This upright support joins a vane vacuum pump's cartridge and oil tank (front) to its motor plate (rear). Millimetres from shaft axis (x right, y up) and front face (z forward); pairs are x/y.

- Front: M8 rods ±52/67, ±43/−52; Ø6 dowels −60/22, 0/−68; shaft seal 20×35×7; tank's M6 screws ±76/±76, Ø8 dowels round the upper two.
- Front ducts: gas Ø25, 40/46; air Ø6, −44/44; oil Ø5, 40/17, 40/3.5, 40/−21.
- Rear, z −92: M8 ±76/97, ±76/−93; Ø6 dowels ±62/−96.
- Base, y −104: M8 at x ±68, z −20, −58.
- Inlet valve, upright at x 40, z −47: Ø48 stub, Ø62 collar, M5 at ±33, pad y 124; M24×1.5 guide, y 32; Ø20 piston, y 15 to −25.
- Ballast needle, upright at x −44, z −47: M12×1, seat y 80, M5 stop behind.
- M8 hoist eye: x −17, z −22; 39.6 kg.
- Fan air passes both sides.
- 0.4 Pa; oil 2.6 bar.
- 3,000 yearly.

Vacuum, pressure oil and the pump's whole weight all pass through this piece. Its ducts must not leak through pores, so I choose A356 cast in a gravity die, which gives sounder metal than pressure die casting.

- **Form.** A 10 mm front wall carries the cartridge. A skirt of about 4 mm reaches back to the motor plate. The front wall is left open at both sides, up to 62 mm above and below the shaft, for the fan's air.
- **Inlet valve.** One upright bore steps down from 48 to 34 to 20 mm, so every seat is cut from above on one axis. A rib behind the front wall leaves about 5 mm of metal round it.
- **Ducts.** The gas and oil ducts are drilled straight in from the front, 39 mm deep. The piston bore starts at 37 mm and the wider gas bore above it at 30 mm, so they break in without cross holes or plugs.
- **Hoisting.** The eye bolt screws 13 mm into an M8 thread that runs right through its boss, about 15 mm, and carries 39.6 × 9.81 = 388 N.

The part in build123d (millimetres):

```python
"""Support."""

import functools
import math
from build123d import *

PITCH = {5: 0.8, 6: 1, 8: 1.25}
CLEAR, SPOT_FACE = {5: 5.5, 6: 6.6, 8: 9}, {5: 11, 6: 11, 8: 14}
GRAVITY_STOCK = 1.5
LEAD_IN = 0.8
THREAD = {"casing": 22, "frame": 10, "plug": 14, "tie rod": 17, "flange": 12.5, "plate": 18, "base": 23, "motor": 17, "foot": 8,
          "handle": 9.5, "guide": 12, "needle": 11, "stop": 17, "oilway": 13, "deck": 10.5, "reed": 9, "shroud": 10, "eye": 17, "oil pump": 9, "hub": 10, "earth": 11}  # tapped depths
HALF, BULGE, TOP, SHOULDER, TOP_HALF, WALL = 86, 99, 122, 109, 64, 4
TANK_HALF = 68.5
TANK_BULGE = 81.5
RIM = 3.5
BLOCK_Y = 62
CASING_SCREWS = [(x, y) for x in (-76, 76) for y in (-76, 76)]  # through motor plate and support, outside the motor's flange
CASING_DOWELS, SLEEVE_D, SLEEVE_IN = CASING_SCREWS[1::2], 8, 5  # hollow dowels round the upper screws, shut in between two shoulders, carry gasket and casing
FINE = 1.5
SUPPORT_BACK, SUPPORT_BOTTOM, SUPPORT_DRAFT, BULKHEAD = -92, -104, 0.75, 10
PLATE_SCREWS = [(x, y) for x in (-76, 76) for y in (-93, 97)]
PLATE_DOWELS = [(-62, -96), (62, -96)]
BASE_SCREWS = [(x, z) for x in (-68, 68) for z in (-58, -20)]
SEAL_D = 35
SEAL_DEPTH = 7.5
SEAL_BACK = 28
EYE, EYE_SEAT, EYE_SPOT = (-17, -22), TOP - 0.5, 21  # M8 for a DIN 580 eye bolt by the centre of gravity
INLET = (40, -47)
INLET_PAD = 124
FLANGE = 82
FLANGE_SCREW = 33
FLANGE_SCREWS = [(INLET[0] + s * FLANGE_SCREW, INLET[1] + t * FLANGE_SCREW) for s in (-1, 1) for t in (-1, 1)]
COLLAR_SEAT = 62.4
COLLAR_FLOOR = INLET_PAD - 4.3
CHAMBER_D, CHAMBER_FLOOR, THROAT_D, THROAT_FLOOR = 48, 62, 34, 32
GUIDE_THREAD = 24
PISTON_D = 20
PISTON_TOP = 15
CYLINDER_END = -15
CYLINDER_FLOOR = -25
FEED_Y, SPILL_Y, VENT_Y, OILWAY = 17, 3.5, -21, 5
VALVE_OILWAYS, CROSS_BORES = [(INLET[0], y) for y in (FEED_Y, SPILL_Y, VENT_Y)], 39
BALLAST, BALLAST_DUCT, DUCT_D, DUCT_SEAT_D, DUCT_SEAT_DEPTH = (-44, -47), (-44, 44), 6, 11, 1.5
NEEDLE_GLAND = 14
NEEDLE_THREAD = 12
NEEDLE_STEP = 110
NEEDLE_SEAT = 80
NEEDLE_PORT = 7
NEEDLE_LIFT = 2
NEEDLE_COLLAR = 89
AIR_Y = 83
AIR_D = 4.2
STOP_Y, STOP_SEAT = NEEDLE_COLLAR + NEEDLE_LIFT + 2.5, BALLAST[1] - 19.8
TIE_RODS = [(-52, 67), (52, 67), (-43, -52), (43, -52)]
DOWELS = [(-60, 22), (0, -68)]
DOWEL_D = 6
PIN_HOLE = {"bulkhead": 6, "plate": 9, "stack": 11, "idler": 10.5}
SUCTION = (INLET[0], 46)
SUCTION_D = 25
SUCTION_RING, SUCTION_RING_W, SUCTION_RING_DEPTH = 28, 2.5, 1.55  # for an O-ring 28 x 2
UP, DOWN = (Align.CENTER, Align.CENTER, Align.MIN), (Align.CENTER, Align.CENTER, Align.MAX)


def on_front(points, z):
    return [Pos(x, y, z) for x, y in points]


def on_back(points, z):
    return [Pos(x, y, z) * Rot(180, 0, 0) for x, y in points]


def on_top(points, y):
    return [Pos(x, y, z) * Rot(-90, 0, 0) for x, z in points]


def on_bottom(points, y):
    return [Pos(x, y, z) * Rot(90, 0, 0) for x, z in points]


def holes(places, d, depth):
    with Locations(*places):
        Cylinder(d / 2, depth, align=DOWN, mode=Mode.SUBTRACT)


def tapped(places, d, depth):
    holes(places, d, depth)
    holes(places, round(d - PITCH[d] + 0.01, 1), depth + 2.5 * PITCH[d])


def reamed(places, d, depth):
    holes(places, d, depth)
    holes(places, d - 0.2, depth + 0.6)


def spot_faces(places, d, height=10):
    with Locations(*places):
        Cylinder(d / 2, height, align=UP, mode=Mode.SUBTRACT)


def bosses(places, d, height, draft=2, mode=Mode.ADD):
    with Locations(*places):
        Cone(d / 2, d / 2 - height * math.tan(math.radians(draft)), height, align=UP, mode=mode)


def lead_in(places, mouth):
    """A cone of 30 degrees that lets an O-ring into a bore."""
    bosses(places, mouth, 2, 30, Mode.SUBTRACT)


def blend(part, r, where=lambda centre: True):
    """Fillets the inside corners of a casting."""
    sides = {}
    for face in part.faces():
        for edge in face.edges():
            sides.setdefault(edge, []).append(face.normal_at(edge @ 0.5))
    return fillet([edge for edge, normals in sides.items() if normals[0].cross(normals[-1]).dot(edge % 0.5) < -0.5 and where(edge @ 0.5)], r)


def drafted(sketch, start, end, draft):
    """A prism along z that narrows from start to end."""
    with BuildPart(mode=Mode.PRIVATE) as prism:
        with BuildSketch():
            add(sketch)
        extrude(amount=abs(end - start), taper=draft)
        if end < start:
            mirror(about=Plane.XY, mode=Mode.REPLACE)
    return Pos(0, 0, start) * prism.part


def patch(x0, x1, y0, y1, r=0):
    with BuildSketch(mode=Mode.PRIVATE) as sketch:
        with Locations(((x0 + x1) / 2, (y0 + y1) / 2)):
            Rectangle(abs(x1 - x0), abs(y1 - y0))
        if r:
            fillet(sketch.vertices(), r)
    return sketch.sketch


def turned(*profile):
    """A solid of revolution about z from (diameter, z) corners."""
    with BuildPart(mode=Mode.PRIVATE) as piece:
        with BuildSketch(Plane.XZ):
            Polygon(*[(d / 2, z) for d, z in profile], align=None)
        revolve(axis=Axis.Z)
    return piece.part


def ring(inside, outside, height):
    return turned((inside, 0), (outside, 0), (outside, height), (inside, height))


def outline(bottom, grow=0):
    half, shoulder, top_half = HALF + grow, SHOULDER + grow / 2, TOP_HALF + grow / 4
    with BuildSketch(mode=Mode.PRIVATE) as sketch:
        Polygon((-half, bottom), (half, bottom), (half, shoulder), (top_half, TOP + grow), (-top_half, TOP + grow), (-half, shoulder), align=None)
        fillet(sketch.vertices().filter_by_position(Axis.Y, 0, 200), 4)
        Circle(BULGE + grow)
    return sketch.sketch


def tank(grow, bottom=-120, top=120):
    with BuildSketch(mode=Mode.PRIVATE) as sketch:
        add(patch(-TANK_HALF - grow, TANK_HALF + grow, bottom, top, 4))
        Circle(TANK_BULGE + grow)
    return sketch.sketch


def valve_core():
    """The die's side core, which leaves stock in the inlet valve's bores."""
    return on_top([INLET], 0)[0] * turned((0, 160), (CHAMBER_D - 1, 160), (CHAMBER_D - 4, CHAMBER_FLOOR + 1), (THROAT_D - 2, CHAMBER_FLOOR + 1), (THROAT_D - 3, THROAT_FLOOR + 1), (PISTON_D - 2, THROAT_FLOOR + 1), (PISTON_D - 4, CYLINDER_FLOOR + 1), (0, CYLINDER_FLOOR + 1))


def column(x, r, bottom, end, nose):
    """A round-nosed rib behind the bulkhead, round an upright bore."""
    with BuildPart(mode=Mode.PRIVATE) as rib:
        add(drafted(patch(x - r - 0.7, x + r + 0.7, bottom, 140), -5, end, 1))
        fillet(rib.edges().group_by(Axis.Z)[0].filter_by(Axis.Y), nose)
    return rib.part


@functools.cache
def support_casting():
    rim, bottom = SUPPORT_BACK - GRAVITY_STOCK, SUPPORT_BOTTOM - GRAVITY_STOCK
    grow = -rim * math.tan(math.radians(SUPPORT_DRAFT))
    with BuildSketch() as bulkhead:
        Rectangle(240, 280)
        Rectangle(240, 2 * BLOCK_Y, mode=Mode.SUBTRACT)
        add(tank(RIM))
    with BuildPart() as room:
        add(drafted(outline(SUPPORT_BOTTOM + WALL, grow - WALL), rim, GRAVITY_STOCK, SUPPORT_DRAFT))
        add(drafted(bulkhead.sketch, GRAVITY_STOCK, -BULKHEAD, 2), mode=Mode.SUBTRACT)
        for d, y in ((CHAMBER_D, CHAMBER_FLOOR - 6), (THROAT_D, PISTON_TOP + 2), (PISTON_D, CYLINDER_FLOOR - 6)):
            add(column(INLET[0], d / 2 + 5, y, INLET[1] - d / 2 - 5, d / 2 + 3), mode=Mode.SUBTRACT)
        add(column(BALLAST[0], 11, NEEDLE_SEAT - 6, STOP_SEAT - 1, 4), mode=Mode.SUBTRACT)
        add(column(BALLAST[0], 8, BALLAST_DUCT[1] - 10, BALLAST[1] - 8, 6), mode=Mode.SUBTRACT)
        bosses(on_back(TIE_RODS, -5), 19, 22, mode=Mode.SUBTRACT)
        for s in (-1, 1):  # screw columns in the corners
            add(drafted(patch(s * 51, s * 100, -120, -83, 5), -5, rim - 1, SUPPORT_DRAFT), mode=Mode.SUBTRACT)
            add(drafted(patch(s * 66, s * 100, 87, 140, 5), -5, rim - 1, SUPPORT_DRAFT), mode=Mode.SUBTRACT)
        add(drafted(patch(-1, 15, 107, 140, 5), -5, rim - 1, SUPPORT_DRAFT), mode=Mode.SUBTRACT)
        add(drafted(patch(EYE[0] - 10, 10, EYE_SEAT - 16, 140, 3), -5, EYE[1] - 12, 2), mode=Mode.SUBTRACT)
    with BuildPart() as support:
        add(drafted(outline(bottom - grow, grow), rim, GRAVITY_STOCK, SUPPORT_DRAFT))
        add(drafted(patch(INLET[0] - FLANGE / 2 - 2, INLET[0] + FLANGE / 2 + 2, 100, INLET_PAD + 1 + grow), rim, INLET[1] + FLANGE / 2 + 1, SUPPORT_DRAFT))
        add(room.part, mode=Mode.SUBTRACT)
        blend(support, 2, lambda centre: centre.Y < CYLINDER_FLOOR - 10 and centre.Z < 1 - BULKHEAD)
        add(valve_core(), mode=Mode.SUBTRACT)
        bosses(on_back([(0, 0)], GRAVITY_STOCK), SEAL_D - 2.5, SEAL_DEPTH, 3, Mode.SUBTRACT)
        bosses(on_back([SUCTION], GRAVITY_STOCK), SUCTION_D - 2, 22, 3, Mode.SUBTRACT)
        for x, half, y0, y1, floor in ((INLET[0] - 3, 22, 76, 106, -17), (BALLAST[0], 7, 78, 108, -32)):  # corings in front of the valve bores
            add(drafted(patch(x - half, x + half, y0, y1, 4), GRAVITY_STOCK, floor, 3), mode=Mode.SUBTRACT)
    return support.part


with BuildPart() as support:
    add(support_casting())
    extrude(patch(-110, 110, SUPPORT_BOTTOM, INLET_PAD), SUPPORT_BACK, mode=Mode.INTERSECT)
    # cartridge face
    holes([Pos()], SEAL_D, SEAL_DEPTH)
    lead_in(on_back([(0, 0)], 0), SEAL_D + LEAD_IN)
    holes([Pos()], SEAL_BACK, BULKHEAD + 1)
    tapped(on_front(TIE_RODS, 0), 8, THREAD["tie rod"])
    holes(on_front(DOWELS, 0), DOWEL_D, PIN_HOLE["bulkhead"])
    holes(on_front(CASING_SCREWS, 0), CLEAR[6], BULKHEAD)
    reamed(on_front(CASING_DOWELS, 0), SLEEVE_D, SLEEVE_IN)
    holes(on_front([SUCTION], 0), SUCTION_D, CROSS_BORES)
    add(Pos(*SUCTION, -SUCTION_RING_DEPTH) * ring(SUCTION_RING, SUCTION_RING + 2 * SUCTION_RING_W, SUCTION_RING_DEPTH), mode=Mode.SUBTRACT)
    holes(on_front(VALVE_OILWAYS, 0), OILWAY, CROSS_BORES)
    holes(on_front([BALLAST_DUCT], 0), DUCT_D, -BALLAST[1])
    holes(on_front([BALLAST_DUCT], 0), DUCT_SEAT_D, DUCT_SEAT_DEPTH)
    # inlet valve
    inlet = on_top([INLET], INLET_PAD)
    for d, y in ((COLLAR_SEAT, COLLAR_FLOOR), (CHAMBER_D, CHAMBER_FLOOR), (THROAT_D, THROAT_FLOOR), (GUIDE_THREAD, THROAT_FLOOR - THREAD["guide"]), (GUIDE_THREAD - FINE, PISTON_TOP), (PISTON_D, CYLINDER_END), (PISTON_D - 0.25, CYLINDER_FLOOR)):
        holes(inlet, d, INLET_PAD - y)
    lead_in(on_bottom([INLET], COLLAR_FLOOR), CHAMBER_D + 2 * LEAD_IN)
    tapped(on_top(FLANGE_SCREWS, INLET_PAD), 5, THREAD["flange"])
    # gas ballast valve
    ballast = on_top([BALLAST], INLET_PAD)
    for d, y in ((NEEDLE_GLAND, NEEDLE_STEP), (NEEDLE_THREAD, NEEDLE_STEP - THREAD["needle"]), (NEEDLE_THREAD - 1, NEEDLE_SEAT), (NEEDLE_PORT, BALLAST_DUCT[1] - 4)):
        holes(ballast, d, INLET_PAD - y)
    lead_in(on_bottom([BALLAST], TOP + 1), NEEDLE_GLAND + 2)
    stop = on_back([(BALLAST[0], STOP_Y)], STOP_SEAT)
    spot_faces(stop, SPOT_FACE[5])
    holes(stop, 5, THREAD["stop"])
    holes(on_back([(BALLAST[0], AIR_Y)], STOP_SEAT - 2), AIR_D, THREAD["stop"] + 2)
    # lifting eye, motor side and underside
    spot_faces(on_top([EYE], EYE_SEAT), EYE_SPOT)
    holes(on_top([EYE], EYE_SEAT), 8, THREAD["eye"])
    tapped(on_back(PLATE_SCREWS, SUPPORT_BACK), 8, THREAD["plate"])
    holes(on_back(PLATE_DOWELS, SUPPORT_BACK), DOWEL_D, PIN_HOLE["plate"])
    holes(on_bottom(BASE_SCREWS, SUPPORT_BOTTOM), 8, THREAD["base"])

result = support.part
```
